- Links a position sensor's rod to a pin that travels with a robot's sliding lower leg, over 110 mm and at up to 2 m/s.
- Datum: the leg tube's axis. The tube's outside is at 31.75 mm.
- Pin: steel, 8 mm across, pointing straight out from the tube and ending at 40 mm.
- Sensor rod: parallel to the leg at 46 mm, 4 mm across with an M4 end; a locknut is supplied.
- The rod must follow the pin to about 0.1 mm along the leg, but the sensor must take no side load. Pin and rod may be out of line by up to 1 mm, sideways or in and out.
- Forces are a few newtons. No lubrication.
- Room: out to 60 mm from the axis. One a year.

The eye has to be tight in one direction and loose in the other two. A slot does this. It is 8.1 mm along the leg, so the 8 mm pin has 0.1 mm of play, and 10 mm across, which leaves 1 mm on each side.

The block's inner face stands at 34 mm, 2.25 mm off the tube. The slot is 7 mm deep and ends at 41 mm, 1 mm beyond the pin's end. That gives the third freedom.

The M4 thread crosses the block at 46 mm, with 3 mm of material between it and the slot's floor. It runs the full 14 mm along the leg, long enough for a thread in plastic. The block is 16 mm wide and 18 mm deep, so it ends at 52 mm.

I mill it from acetal, which slides dry on the steel pin and adds little weight to the sensor's rod.

The model, in CadQuery:

```python
"""Pot eye. Follows the lug pin along the leg, and floats 1 on it both other ways, so that the potentiometer takes no side load.
The inner face is z = 0, 34 from the leg's axis; z points away from the leg, and y runs along it. POT_Y and POT_EYE_Y count outward from the leg's axis."""

import cadquery as cq

POT_Y = 46
POT_EYE, POT_EYE_Y, POT_EYE_SLOT = (16, 14, 18), 34, (10, 8.1, 7)
POT_EYE_TAP = 4  # M4, tapped through

result = (
    cq.Workplane("XY")
    .box(*POT_EYE, centered=(True, True, False))
    .faces("<Z")
    .workplane(origin=(0, 0, 0))
    .slot2D(*POT_EYE_SLOT[:2])
    .cutBlind(-POT_EYE_SLOT[2])
    .faces(">Y")
    .workplane(origin=(0, 0, POT_Y - POT_EYE_Y))
    .hole(POT_EYE_TAP)
)
```
